63 A has to cross from one fixed contact to the other through a loose, sprung piece; keep it to about 3.5 A/mm². Take the middle of its underside as zero.

Two silver contact discs, 6 mm in diameter, are brazed underneath at x=±9.6. A plastic carrier, 7 mm long in x, surrounds the middle; its window is 9.1 mm wide in y, and a square-edged spine, 3.7 mm high, fills it from y=3.3 outwards. The spine must stop the piece sliding endways. A coil spring of 4.4 mm inside and 6 mm outside diameter stands on top in the middle, pushes with 22 N and must stay centred. The chamber is 13 mm wide, and live copper starts rising at |x|=12.5, so no more length than the discs need. Each switch has two; plan for 200,000 a year.

Current density settles both material and section: pure copper, 8.8 x 2.5 mm. The narrowest place is beside the notch, where 7.55 x 2.5 mm leaves 18.9 mm², or 3.3 A/mm² at 63 A.

The length is 25.4 mm, just 0.1 mm past each contact disc, which keeps distance to the live copper at the ends. The corners have a 2 mm radius.

A notch 7.5 mm long in one edge straddles the carrier's spine with 0.25 mm at each end, so the bridge can tilt and rise but not wander. The notch's corners have a 0.3 mm radius, which leaves about 0.2 mm of that free; at 0.6 mm the two inner ones would meet the spine's edges after less than 0.1 mm. In the window it has 0.15 mm on each side.

A 4.2 mm pip, pushed up 0.6 mm from below, keeps the spring centred: it leaves 0.1 mm all round. With the bridge's own 0.15 mm in the window, the spring can stray 0.25 mm, and it stands 0.3 mm from the spine. When the carrier lifts the bridge, the spine rises 1.2 mm above the copper, so a spring that strayed more than that 0.3 mm could catch on it and rob the discs of pressure. A 2.5 mm pip would leave 0.95 mm all round, and even a 4 mm one would let the spring stray 0.35 mm in all. The pip is only half sheared, so it stays part of the copper and costs no extra piece. Its pit briefly narrows the straight path to 16.4 mm², 3.85 A/mm².

The flat outline is blanked from strip and tumbled to take off the burr.

CAD program (build123d, mm):

```python
"""Bridge."""

from build123d import *

DRAFT = 0.5
PLAY = 0.15
CUT = Mode.SUBTRACT
SLIDER_L = 7
SPINE_Y = 3.3
BRIDGE_L, BRIDGE_W, BRIDGE_T, PIP_D, PIP_H = 25.4, 8.8, 2.5, 4.2, 0.6
BRIDGE_R, BRIDGE_NOTCH = 2, (SLIDER_L + 0.5, 0.3)
MIDDLE = [(0, 0)]


def drafted(outline, z0, z1, draft=DRAFT, mode=Mode.ADD):
    """Extrudes an outline from z0, where it is widest, to z1."""
    extrude(outline.moved(Pos(Z=z0)), z1 - z0, taper=draft, mode=mode)


def boss(d, z0, z1, at=MIDDLE, draft=DRAFT, mode=Mode.ADD):
    """Drafted round bosses or holes."""
    with BuildSketch() as plan, Locations(at):
        Circle(d / 2)
    drafted(plan.sketch, z0, z1, draft, mode)


with BuildPart() as bridge:
    with BuildSketch() as blank:
        RectangleRounded(BRIDGE_L, BRIDGE_W, BRIDGE_R)
        with Locations((0, SPINE_Y - PLAY)):  # the notch rides on the slider's spine
            Rectangle(BRIDGE_NOTCH[0], BRIDGE_W, align=(Align.CENTER, Align.MIN), mode=CUT)
        fillet(blank.vertices().filter_by_position(Axis.X, -SLIDER_L, SLIDER_L), BRIDGE_NOTCH[1])
    extrude(amount=BRIDGE_T)
    boss(PIP_D, BRIDGE_T, BRIDGE_T + PIP_H, draft=0)  # half-sheared pip for the spring
    boss(PIP_D, 0, PIP_H, draft=0, mode=CUT)

result = bridge.part
```
